One of two hot conductors in a house's load center, carrying 100 A from the main breaker to every second row of plug-on branch breakers.

Datum: panel centre line (x), top stab (y up), underside of the bus (z).

- Six stabs at y 0 to -254, pitch 50.8: centred on x 0, 21 wide, 2.5 thick, top at z 24.5, with a slot 5 wide and 6 deep for twin breakers.
- M6 clinch stud at (-33.8, 19.8).
- The opposite bus starts at x +17. An insulating wall between them has its face at x +12.8 beside each stab, and crosses 17 above it.
- A neutral rail stands at x -54; keep 12.7 from it.
- The base offers a 4.2 peg at (-28.5, -18.2), sprung catches that need 8 x 18 windows at x -28.5 beside the stabs, and ledges 2.7 above the deck at x +9 to +10.9, just above the lower five stabs.
- All sizes in mm.

A single stamping does the whole job: a strip with six fingers, each turned up into a stab. Separate stabs would add six joints that could heat up.

The metal is aluminium 1350, 2.5 mm thick to suit the breakers' jaws, and tin plated because bare aluminium grows an insulating oxide. The strip runs from x -17 to -40.5, which leaves 13.5 mm to the neutral rail. Beside a window, 15.5 x 2.5 = 38.8 mm² remains, so 100 A gives 2.6 A/mm².

The blank lies along the rolled strip, so the stabs bend across the grain, on an inside radius of one thickness. A relief at each heel keeps the bend from tearing into the strip. Each finger is 11.75 mm wide, with a large fillet where it leaves the strip and a 1 mm bead that stiffens its root against the push of a breaker.

The finger tips end at x +10.5, under the base's ledges. The bus hooks in there and swings down onto its catches.

The part in CadQuery (millimetres):

```python
"""Left bus. y counts from the panel's lower end and z from the back of its box: the top stab is at y 386.7, the underside at z 14.5."""

import cadquery as cq

DECK = 14.5
PITCH = 25.4
ROWS = [386.7 - PITCH * i for i in range(12)]
SEAT = DECK + 13  # the height at which the branch breakers stand on the base
BUS, BUS_X, BUS_TOP, BUS_STUD = 2.5, (17, 40.5), 415.5, (33.8, 406.5)
STAB, STAB_TOP, STAB_SHOULDER, STAB_NOTCH, RELIEF = 21, 39, SEAT - 0.5, (5, 6), 2.6
FINGER = [(17, 15.5, 11), (-STAB / 2, 15.5, 1)]
WINDOW, WINDOW_X = (8, 18), 28.5
BEAD, BEAD_AT, BEAD_ANGLE = (9.5, 3, 1), (14.8, 10.7), 30
PEG, PEG_Y = 4.5, 368.5


def outline(points):
    """A polygon; a third number rounds that corner."""
    corners = [p[:2] for p in points]
    sketch = cq.Sketch().polygon(corners + corners[:1])
    for x, y, r in (p for p in points if p[2:]):
        sketch = sketch.vertices(cq.selectors.NearestToPointSelector((x, y, 0))).fillet(r).reset()
    return sketch


rows, (inner, outer), top = ROWS[::2], BUS_X, DECK + BUS
root, heel, notch = 1.5 * BUS, inner - RELIEF, STAB_NOTCH[0] / 2
plan = [(inner, rows[-1], 1), (outer, rows[-1], 1), (outer, BUS_TOP, 1), (inner, BUS_TOP, 1)]
for y in rows:
    finger = FINGER + [(-STAB / 2, root), (heel, root), (heel, root + 1.5, 1.2), (inner, root + 1.5, 1.2)]
    plan += [(x, y + rise, *r) for x, rise, *r in finger]
blade = [(-STAB / 2, DECK), (heel, DECK), (heel, STAB_SHOULDER, 1), (STAB / 2, STAB_SHOULDER, 1), (STAB / 2, STAB_TOP, 2), (notch, STAB_TOP, 1),
         (notch, STAB_TOP - STAB_NOTCH[1], 1), (-notch, STAB_TOP - STAB_NOTCH[1], 1), (-notch, STAB_TOP, 1), (-STAB / 2, STAB_TOP, 2)]
bend = [(root + 1, DECK), (root + 1, top), (BUS / 2, top, BUS), (BUS / 2, STAB_TOP), (-BUS / 2, STAB_TOP), (-BUS / 2, DECK, 2 * BUS)]

stab = (
    cq.Workplane("YZ").workplane(offset=-inner).placeSketch(outline(bend)).extrude(2 * inner)
    .intersect(cq.Workplane("XZ").workplane(offset=-root).placeSketch(outline(blade)).extrude(2 * root))
)

bus = (
    cq.Workplane("XY", origin=(0, 0, DECK))
    .placeSketch(outline(plan)).extrude(BUS)
    .pushPoints([(WINDOW_X, y) for y in rows]).rect(*WINDOW).cutBlind(BUS)
    .pushPoints([(WINDOW_X, PEG_Y)]).circle(PEG / 2).cutBlind(BUS)
    .pushPoints([BUS_STUD]).circle(6 / 2).cutBlind(BUS)
)
for y in rows:
    bus = bus.union(stab.translate((0, y, 0)))

# a bead stiffens each finger's root
bead_points = [(BEAD_AT[0], y + BEAD_AT[1]) for y in rows]
bead_slot = (BEAD[0] + 2 * BEAD[2], BEAD[1] + 2 * BEAD[2], BEAD_ANGLE)
beads = (
    cq.Workplane("XY", origin=(0, 0, top))
    .pushPoints(bead_points).slot2D(*bead_slot).extrude(BEAD[2], taper=45)
)
grooves = (
    cq.Workplane("XY", origin=(0, 0, DECK))
    .pushPoints(bead_points).slot2D(*bead_slot).extrude(BEAD[2], taper=45)
)
bus = bus.union(beads).cut(grooves)

# drawn with the rail on +x; the left bus has it on -x
result = bus.mirror("YZ")
```
